In a three-stage ejector this nozzle catches the drive jet with the air that it drags along, and blows both into the next stage. Positions are measured from the drive nozzle's tip, along the axis.
- Drive jet: 2.2 mm wide, 153 Nl/min. Suction air enters round it.
- A wall with a 10 H7 bore stands from 17.5 to 25.5 mm. The stages must be sealed from each other there.
- The next nozzle begins at 27.5 mm with a 10 H7 bore, 14 mm deep, and must be carried rigidly and in line. Side windows, from 34.8 to 41.3 mm, let in its suction air.
- Vacuum draws the joined nozzles toward the drive nozzle; this one must stop them at the wall. They are pulled out the other way, through a 13 mm bore.
- 900 a year.

A round part with a fine bore and a press fit is lathe work, in brass C360, finished in two chuckings.

The inlet stands 3 mm from the drive nozzle's tip. Its 6.4 mm mouth narrows at 60° to a 4.2 mm bore, which leaves 1 mm all round the jet for suction air. The bore runs parallel for 18 mm, over four diameters, so the two streams mix, then widens to 5.8 mm over the last 15 mm to recover pressure.

Outside, a 9.9 mm body slides in the wall, with an O-ring groove inside the wall's thickness. A 12 mm collar, 2 mm thick, lands on the wall's far face and still passes the 13 mm bore.

Behind it a 10.04 mm spigot, 4 mm long, is pressed into the next nozzle. From there the nose tapers to 7.4 mm and ends amid the side windows, at 38 mm, so air reaches the jet from all round.

The model, in CadQuery:

```python
"""Second nozzle. Z runs from its inlet at Z = 0, which is 3 mm past the drive nozzle's tip, to its outlet.

STAGES, SECOND_X and THIRD_X count from the ejector block's face, 28.5 mm before that tip.
"""

import math
import cadquery as cq

GASKET_SEAT = 1.5
STAGES = [(22, 46), (54, 78), (86, 127)]  # the three suction chambers, from and to
SECOND_SEAT = 10
CARTRIDGE_PLAY = 0.1
COLLAR_L = 2
DRIVE_L = 27
SECOND_L, SECOND_COLLAR, SECOND_BORE, SECOND_MOUTH, SECOND_EXIT, SECOND_CONE = 35, 12, 4.2, 6.4, 5.8, 15
THIRD_CAGE = 10
SPIGOT_L, SPIGOT_PRESS = 4, 0.04
MOUTH_ANGLE, TAPER_L, LIP, JET_GAP = 60, 3, 0.8, 3
SECOND_X = GASKET_SEAT + DRIVE_L + JET_GAP
THIRD_X = STAGES[1][0] + COLLAR_L
GROOVE_DEPTH = 1.2
GROOVE_W = 2
SECOND_GROOVE = 17
SECOND_D = SECOND_SEAT - CARTRIDGE_PLAY


def collar_and_nose(body, collar, shoulder, cage, outlet, length):
    """A collar that ends at the shoulder, the spigot that is pressed into the next cage, and the nose behind it."""
    spigot = cage + SPIGOT_PRESS
    return [(body, shoulder - COLLAR_L), (collar, shoulder - COLLAR_L), (collar, shoulder), (spigot, shoulder), (spigot, shoulder + SPIGOT_L), (outlet + 2 * LIP, length)]


def venturi(mouth, start, bore, outlet, cone, length):
    """Inlet cone, parallel throat, widening outlet."""
    return [(mouth, start), (bore, start + (mouth - bore) / 2 / math.tan(math.radians(MOUTH_ANGLE / 2))), (bore, length - cone), (outlet, length)]


SECOND_OUTSIDE = [(SECOND_MOUTH + 2 * LIP, 0), (SECOND_D, TAPER_L)] + collar_and_nose(SECOND_D, SECOND_COLLAR, THIRD_X - SECOND_X, THIRD_CAGE, SECOND_EXIT, SECOND_L)
SECOND_INSIDE = venturi(SECOND_MOUTH, 0, SECOND_BORE, SECOND_EXIT, SECOND_CONE, SECOND_L)
outside = SECOND_OUTSIDE
inside = SECOND_INSIDE
seat = SECOND_SEAT
groove = SECOND_GROOVE

groove_ring = (
    cq.Workplane("XY")
    .workplane(offset=groove)
    .circle(seat / 2 + GROOVE_DEPTH)
    .circle(seat / 2 - GROOVE_DEPTH)
    .extrude(GROOVE_W)
)

nozzle = (
    cq.Workplane("XZ")
    .polyline([(d / 2, z) for d, z in outside + inside[::-1]])
    .close()
    .revolve(360, (0, 0, 0), (0, 1, 0))
    .cut(groove_ring)
)

result = nozzle
```
